This body sits in the suction line of a skin-care machine and lets in a little room air to soften the vacuum. Datum: the underside of the deck on the knob's axis, z up. Deck and panel are 4.5 mm thick together with a 9.3 mm hole; a slim M9 x 0.75 nut, 2 mm high, clamps on top. Under the deck is a hexagonal socket, 14.2 mm across flats and 3 mm deep.

The needle enters from above. It has a 5.95 mm spindle with a 1.5 mm O-ring in a 3.6 mm groove at z = 2 to 4, an M5 x 0.8 thread from z = -3 to -9, then a 2 mm stem. From z = -13.7 the stem tapers at 20 degrees included to its end at z = -17.5. Those heights are for the shut valve; it opens by lifting 0.67 mm, which should give about 0.3 mm².

Two hose nipples with 5.04 mm shanks, 4 mm long, press in from opposite sides. Vacuum reaches 75 kPa. 10,000 a year.

The socket asks for a hexagon, so I start from 14 mm hexagon brass bar, which turns cleanly and takes pressed nipples. The hexagon keeps the body from twisting while its nut is tightened.

Gland, thread and seat must share one axis, so all are cut from the top end. The gland is 6 mm, which leaves 1.2 mm for the 1.5 mm O-ring, a squeeze of 20 percent. A 0.4 mm lead-in saves the ring at assembly. Below it come the M5 thread and a 4.2 mm bore down to z = -16.5, where the needle's cone is 1 mm across. A 1 mm hole there is the seat: lifting 0.67 mm opens about 0.32 mm².

The suction line crosses at z = -13.5 in a 5 mm reamed hole, right through, which takes both nipples. The 2 mm stem splits that passage into two 1.5 mm gaps. The bush stands 7.5 mm high: 4.5 mm of deck and panel, 2 mm of nut, 1 mm over.

The part in CadQuery (millimetres):

```python
"""Valve body. The suction line runs across it; room air comes in from below, past the needle"""

import math
import cadquery as cq

VALVE_AF = 14
VALVE_L = 18.5
BUSH_THREAD = 9
BUSH_L = 7.5
GLAND_D, GLAND_Z, GLAND_LEAD, TAP_Z, CROSS_Z, BLEED_Z, BLEED_D = 6, -3, 0.4, -10, -13.5, -16.5, 1
NEEDLE_THREAD = 5
NEEDLE_PITCH = 0.8
SEAT_D = 5


def turned(*corners):
    """A round body about z through corners (diameter, z)."""
    points = [(0, corners[0][1]), *[(d / 2, z) for d, z in corners], (0, corners[-1][1])]
    return cq.Workplane("XZ").polyline(points).close().revolve(360, (0, 0, 0), (0, 1, 0))


def valve_blank():
    """The faces and chamfers that are turned on the valve's body."""
    corners = VALVE_AF / math.cos(math.radians(30)) + 0.2
    return turned((VALVE_AF - 0.4, -VALVE_L), (corners, 0.8 - VALVE_L), (corners, 0), (BUSH_THREAD, 0), (BUSH_THREAD, BUSH_L - 0.5), (BUSH_THREAD - 1, BUSH_L))


body = (
    cq.Workplane("XY", origin=(0, 0, BUSH_L))
    .polygon(6, VALVE_AF / math.cos(math.radians(30)))
    .extrude(-BUSH_L - VALVE_L)
    .intersect(valve_blank())
    .cut(turned((GLAND_D, GLAND_Z), (GLAND_D, BUSH_L - 2 * GLAND_LEAD), (GLAND_D + 2 * GLAND_LEAD, BUSH_L)))
)
body = (
    body.faces(">Z").workplane(origin=(0, 0, BUSH_L))
    .cboreHole(NEEDLE_THREAD - NEEDLE_PITCH, NEEDLE_THREAD, BUSH_L - TAP_Z, BUSH_L - BLEED_Z)
)
body = body.faces(">Z").workplane(origin=(0, 0, BUSH_L)).hole(BLEED_D)
body = body.cut(cq.Workplane("XZ", origin=(0, 0, CROSS_Z)).circle(SEAT_D / 2).extrude(VALVE_AF, both=True))

result = body
```
